The shutter of a wall fan has four slats lying in open seats; something must keep them there and shelter the top one. Datum: fan axis, x right, y up, on the rear face of the sleeve's rim.

1. The rim is 336 mm square outside, around a 320 mm square window. The wall opening is 340 mm.
2. The slats' 4 mm pins lie at y 140, 65, −10 and −85, in seats open to the rear. They reach from x ±159 to ±164.6 and end 0.2 mm below the datum face.
3. The slats are 318 mm long and swing outward about these pins. They must stay free.
4. Bosses for 2.9 mm screws: x ±164.6, y 102.5 and −47.5.
5. Each slat presses outward with about 1 N.
6. Rain running down the wall must not get in over the top slat. Water must leave freely at the bottom.
7. Sun and frost; 50,000 pieces yearly.

Only the pins and the top edge need covering, so the part is an upside-down U, moulded in ASA for the weather. It is 2.5 mm thick and follows the 336 mm rim.

The legs start at x 160 mm. They cover about 4.5 mm of each pin, yet stay outside the 318 mm slats. They end at y −96, just below the lowest pins, which leaves the bottom open for water. The load of 1 N per slat is small, so four screws through 3.3 mm holes between the pins are enough.

The head comes down to 0.5 mm above the top slat's bead. From its inner edge a lip about 1.4 mm thick stands out another 6 mm as a rain hood, and runs on down both legs. There it also stiffens them, as they are only 7.9 mm wide.

The part in OpenSCAD (millimetres):

```openscad
// Shutter frame.

$fn = 96;

WALL = 2.5;
THIN = 2;
RIB = 1.5;
DRAFT = 1;
PLAY = 0.2;
CLEAR = 3.3;
SLEEVE = 324;
RIM = 336;
RIM_R = 12;
SLATS = 4;
SLAT_PITCH = 75;
PIVOT_D = 4;
TOP_PIVOT = 140;
FRAME_X = 164.6;
FRAME_END = -96;
HOOD = 6;
WINDOW = SLEEVE - 2 * THIN;
MIDDLE = TOP_PIVOT - (SLATS - 1) * SLAT_PITCH / 2;
FRAME_SCREWS = [for (x = [-FRAME_X, FRAME_X], y = [-SLAT_PITCH, SLAT_PITCH]) [x, MIDDLE + y]];

eps = 0.01;

// A rectangle at z0, drawn to z1 and narrowing on the way.
// over lengthens it past z0 and z1, along the same slopes.
module block(width, length, z0, z1, draft = DRAFT, r = 0, over = [0, 0]) {
    height = abs(z1 - z0) + over[0] + over[1];
    grow = over[0] * tan(draft);
    inset = height * tan(draft);
    w = width + 2 * grow;
    l = length + 2 * grow;

    translate([0, 0, z0])
        mirror([0, 0, z1 < z0 ? 1 : 0])
            translate([0, 0, -over[0]])
                if (r > 0)
                    hull()
                        for (x = [-1, 1], y = [-1, 1])
                            translate([x * (width / 2 - r), y * (length / 2 - r), 0])
                                cylinder(h = height, r1 = r + grow, r2 = r + grow - inset);
                else
                    linear_extrude(height = height, scale = [1 - 2 * inset / w, 1 - 2 * inset / l])
                        square([w, l], center = true);
}

head = TOP_PIVOT + PIVOT_D / 2 + 0.5;

module hood() {
    block(WINDOW + 2 * RIB, RIM + 2 * RIB, -WALL, -WALL - HOOD, 0.5, r = 1 + RIB, over = [eps, 0]);
}

module opening() {
    block(WINDOW + PLAY, RIM + PLAY, -WALL - HOOD, 0, 0.5, r = 1, over = [eps, eps]);
}

module end() {
    block(2 * RIM, RIM, -WALL - HOOD, 0, over = [eps, eps]);
}

module screws() {
    for (p = FRAME_SCREWS)
        translate([p[0], p[1], -WALL - HOOD - eps])
            cylinder(h = WALL + HOOD + 2 * eps, d = CLEAR);
}

module frame() {
    difference() {
        union() {
            block(RIM, RIM, 0, -WALL, r = RIM_R);
            translate([0, head - RIM / 2, 0]) hood();
        }
        translate([0, head - RIM / 2, 0]) opening();
        translate([0, FRAME_END - RIM / 2, 0]) end();
        screws();
    }
}

frame();
```
